A height gauge's carriage slides on two columns, 33 mm apart, held by friction, with 5 N at a scriber 97.5 mm left of the main column's axis. From there, at mid-height (x right, y up, z to the user), it holds four 17.95 mm bushes seated at y ±31.5; a jaw at x -24, on an M4 screw at y -2 and 3 mm dowels at y -17.5 and 11.5; a sensor plate at z 8, fixed at x -12 and 48, y ±9; an 8.95 mm drive bearing at (21.5, 2) through the back at z -14, gear screws 10 mm above and below; a 4.9 mm friction pad at y 4.5; an M3 stop pin at (18.5, 28.5, 13.8); and a cover with 2 mm walls, 100.5 x 63 mm, centred at x 27, screwed at x -15.5 and 57, y ±24.5. Workshop use, 3,000 a year.

Many seats at different depths have to hold their places in one light piece. Die-cast A380 forms them together, and zinc would weigh about 2.4 times as much, all of it hanging on friction.

The casting is a tray, open to the front so that the sensor can be built into it, with a 3 mm back. Its sides have 1 degree of draft outside and 1.5 degrees inside, and it nests in the cover with 0.25 mm of room.

The bush seats, the jaw's seat and the sensor's posts are cast with 0.7 mm of stock and then machined, because these faces align the scriber and the gears. The bush bores are 18 mm, which leaves 0.05 mm for adhesive, so the bushes can line up on the columns while it cures.

A block behind the jaw's seat takes the jaw screw and the friction pad's bore. It is cored from behind to keep its walls even. The pad's set screw enters from the jaw's seat.

CAD program (CadQuery, mm):

```python
"""Slider."""

from math import cos, radians, sin, tan
import cadquery as cq

DRAFT = 1
SPAN = 33
COLUMNS = [(0, 0), (SPAN, 0)]
PIN_D = 2
PIN_L = 6
PIN_OUT = 2
RACK_M = 0.5
RACK_FLAT = 7
RACK_LINE = RACK_FLAT - RACK_M
COVER_W, COVER_H, COVER_X, COVER_R, WALL, GAP = 100.5, 63, 27, 3, 2, 0.25
BACK = -14
SWEEP_X = 36
SWEEP_R = 55
RIM, BACK_WALL, POCKET_W, POCKET_H, CAST_STOCK = 15, 3, 90.5, 50.5, 0.7
FLOOR = BACK + BACK_WALL
SEAT_Y = 31.5
BOSS_Y = 19
BOSS_D = 23
BUSH_D = 18
COLLAR_D = 21
COVER_SCREWS = [(x, y) for x in (-15.5, 57) for y in (-24.5, 24.5)]
WELL_D, WELL_FLOOR = 4.8, RIM - 3
PAD_Y, PAD_L = -3, 38  # the jaw's seat
SHUT_OFF = 3  # lean of the sides of the cover's slots, where its mould shuts steel on steel
FRICTION_Y = 4.5
FRICTION_TAP = 8.5
BRIDGE_X, BRIDGE, BRIDGE_CORE = -14.5, (10, 18), (6.5, 12)  # carries the pad and the jaw screw; cored from behind
LOCK_TURN = 24
LOCK_Y = 37
STOP_PIN = [(3, 6), (4.5, 6.8)]
STOP_AT = (-7.6, 18.5)
STOP_SEAT = 28.5
DRIVE_TEETH = 20
DRIVE_AT = (SPAN - RACK_LINE - RACK_M * DRIVE_TEETH / 2, 2)
BEARING_D = 9
FIXED_SCREWS = [(0, -10), (0, 10)]
FIXED_GATE, GATE_ROOM, GATE_SINK = 9, 4, 0.8  # the radius at which the gear is gated, and the pocket that takes the gate's vestige
PLATE_Z = 8
POSTS = [(x, y) for x in (-12, 48) for y in (-9, 9)]
PLATE_SCREWS, PLATE_PINS = POSTS[::3], POSTS[1:3]
SHANK = 9
JAW_X = -24
JAW_SCREW_Y = -2
DOWELS, DOWEL_D = (-17.5, 11.5), 3


def polar(r, angle):
    return r * cos(radians(angle)), r * sin(radians(angle))


def posts(places, d, top, foot, draft=DRAFT):
    """Drafted round posts, d across at their free end."""
    height = abs(top - foot)
    grown = d / 2 + height * tan(radians(draft))
    cones = [
        cq.Solid.makeCone(d / 2, grown, height, cq.Vector(x, y, top), cq.Vector(0, 0, foot - top))
        for x, y in places
    ]
    return cq.Workplane(obj=cq.Compound.makeCompound(cones))


def blocks(places, width, length, top, foot, draft=1.5):
    """Drafted rectangular posts, width by length at their free end."""
    grown = 2 * (top - foot) * tan(radians(draft))
    return (
        cq.Workplane("XY", origin=(0, 0, foot))
        .pushPoints(places)
        .rect(width + grown, length + grown)
        .extrude(top - foot, taper=draft)
    )


def housing(inset, top):
    """The drafted box of the cover, or one that nests in it."""
    return (
        cq.Workplane("XY", origin=(COVER_X, 0, BACK))
        .rect(COVER_W - 2 * inset, COVER_H - 2 * inset)
        .extrude(top - BACK, taper=DRAFT)
        .edges("not(<Z or >Z)")
        .fillet(max(COVER_R - inset, 1))
    )


def behind(inset=0):
    """All that lies behind the housing's back, which sweeps forward on the right."""
    r, z = SWEEP_R - inset, BACK + inset
    middle, end = [(SWEEP_X + x, z + r + y) for x, y in (polar(r, -62.5), polar(r, -35))]
    return (
        cq.Workplane("XZ")
        .moveTo(-80, -80)
        .lineTo(-80, z)
        .lineTo(SWEEP_X, z)
        .threePointArc(middle, end)
        .lineTo(150, end[1])
        .lineTo(150, -80)
        .close()
        .extrude(COVER_H, both=True)
    )


def arches(plane, d, back, depth, lean=DRAFT):
    """A round top about each column, with drafted legs toward the back, outward from the plane and mirrored."""
    x, y = polar(d / 2, lean)
    foot = x + (y - back) * tan(radians(lean))
    outline = (
        plane.moveTo(-foot, back)
        .lineTo(foot, back)
        .lineTo(x, y)
        .threePointArc((0, d / 2), (-x, y))
        .close()
        .val()
    )
    arch = cq.Solid.extrudeLinear(outline, [], cq.Vector(0, -depth, 0))
    side = cq.Compound.makeCompound([arch.moved(cq.Location((cx, 0, cz))) for cx, cz in COLUMNS])
    return cq.Workplane(obj=side).mirror("XZ", union=True)


def collar_seats(reach):
    """The raised seats of the four collars, which fill slots in the cover."""
    start = POCKET_H / 2 + 2
    return arches(cq.Workplane("XZ", origin=(0, -start, 0)), COLLAR_D, BACK, reach - start, SHUT_OFF)


def jaw_pad(reach):
    width = COVER_X - POCKET_W / 2 - 0.5 - reach
    lean = (RIM - BACK) * tan(radians(SHUT_OFF))
    sides = (
        cq.Workplane("YZ", origin=(0, PAD_Y, BACK))
        .polyline([
            (-PAD_L / 2, 0),
            (PAD_L / 2, 0),
            (PAD_L / 2 - lean, RIM - BACK),
            (lean - PAD_L / 2, RIM - BACK),
        ])
        .close()
        .extrude(-COVER_W)
    )
    return (
        cq.Workplane("XY", origin=(reach + width / 2, PAD_Y, BACK))
        .rect(width, COVER_H)
        .extrude(SHANK / 2 - BACK, taper=DRAFT)
        .intersect(sides)
    )


def slider_body():
    """The die casting: a tray, open to the front, with stock on the collar seats, the jaw pad and the sensor's posts."""
    pocket = (
        cq.Workplane("XY", origin=(COVER_X, 0, RIM))
        .rect(POCKET_W, POCKET_H)
        .extrude(BACK - RIM, taper=1.5)
        .cut(blocks(COVER_SCREWS, 9, 9, RIM, BACK - 1))
        .edges("not(<Z or >Z)")
        .fillet(1.5)
        .cut(behind(BACK_WALL))
    )
    boss_plane = cq.Workplane("XZ", origin=(0, -BOSS_Y, 0)).transformed(rotate=(1.5, 0, 0))
    core = (
        cq.Workplane("XY", origin=(BRIDGE_X - 1, 0, BACK))
        .placeSketch(cq.Sketch().rect(*BRIDGE_CORE).vertices().fillet(1.5))
        .extrude(-BACK - SHANK / 2 - 0.5, taper=3)
    )

    # carries the stop pin
    stop_height = STOP[2] + 4 - (FLOOR - 1)
    grown = 2 * stop_height * tan(radians(DRAFT))
    stop_post = (
        cq.Workplane("XY", origin=(STOP[0] + 2.5, POCKET_H / 2, FLOOR - 1))
        .slot2D(5 + 5.5 + grown, 5.5 + grown)
        .extrude(stop_height, taper=DRAFT)
    )

    drive_outline = (
        cq.Sketch()
        .circle(BEARING_D / 2 + 2.5)
        .rect(6, 2 * FIXED_SCREWS[1][1])
        .push(FIXED_SCREWS)
        .circle(3)
        .reset()
        .clean()
    )
    drive_seat = (
        cq.Workplane("XY", origin=(*DRIVE_AT, FLOOR))
        .placeSketch(drive_outline)
        .extrude(3, taper=3)
    )
    gates = [(DRIVE_AT[0] + side * FIXED_GATE, DRIVE_AT[1]) for side in (-1, 1)]  # the fixed gear seats either way round

    return (
        housing(WALL + GAP, RIM)
        .cut(pocket)
        .union(arches(boss_plane, BOSS_D, FLOOR - 1, POCKET_H / 2 - BOSS_Y + 1))
        .union(collar_seats(SEAT_Y + CAST_STOCK))
        .union(jaw_pad(JAW_X - CAST_STOCK))
        .union(posts(POSTS, 5.2, PLATE_Z + CAST_STOCK, FLOOR - 1, 2))
        .union(blocks([(BRIDGE_X, 0)], *BRIDGE, SHANK / 2, FLOOR - 1))
        .cut(core)
        .union(stop_post)
        .union(drive_seat)
        .cut(behind())
        .cut(posts(COVER_SCREWS, WELL_D, WELL_FLOOR, BACK))
        .cut(posts(gates, GATE_ROOM, BACK + GATE_SINK, BACK, 20))
    )


LOCK_AXIS = cq.Location((SPAN, LOCK_Y, 0), (0, 1, 0), -LOCK_TURN)
STOP = (LOCK_AXIS * cq.Location((STOP_AT[0], STOP_SEAT - LOCK_Y, STOP_AT[1]))).toTuple()[0]

part = slider_body().intersect(
    cq.Workplane("XY", origin=(JAW_X, 0, 0)).box(2 * COVER_W, 2 * SEAT_Y, COVER_H, centered=(False, True, True))
)
part = (
    part.copyWorkplane(cq.Workplane("XZ", origin=(0, -SEAT_Y, 0)))
    .pushPoints(COLUMNS)
    .hole(BUSH_D)
)
part = (
    part.copyWorkplane(cq.Workplane("XY", origin=(0, 0, RIM)))
    .pushPoints(COVER_SCREWS)
    .hole(2.5)
    .center(*DRIVE_AT)
    .hole(BEARING_D)
    .pushPoints(FIXED_SCREWS)
    .hole(2.5)
)
part = (
    part.copyWorkplane(cq.Workplane("XY", origin=(0, 0, PLATE_Z)))
    .pushPoints(POSTS)
    .circle(3)
    .cutBlind(1)
    .pushPoints(PLATE_SCREWS)
    .hole(2.5, 6.5)
    .pushPoints(PLATE_SCREWS)
    .hole(2.05, 8)
    .pushPoints(PLATE_PINS)
    .hole(PIN_D, PIN_L - PIN_OUT + 1)
)
part = (
    part.copyWorkplane(cq.Workplane("ZY", origin=(JAW_X, 0, 0)))
    .pushPoints([(0, FRICTION_Y)])  # M6
    .hole(6, FRICTION_TAP)
    .pushPoints([(0, FRICTION_Y)])
    .hole(5, -JAW_X)
    .pushPoints([(0, JAW_SCREW_Y)])
    .hole(4, 9.5)
    .pushPoints([(0, JAW_SCREW_Y)])
    .hole(3.3, 11)
    .pushPoints([(0, y) for y in DOWELS])
    .hole(DOWEL_D, 8)
)
part = (
    part.copyWorkplane(cq.Workplane("ZX", origin=STOP))
    .pushPoints([(0, 0)])
    .hole(STOP_PIN[0][0], 8)
    .pushPoints([(0, 0)])
    .circle(2.5)
    .cutBlind(1)
)

result = part
```
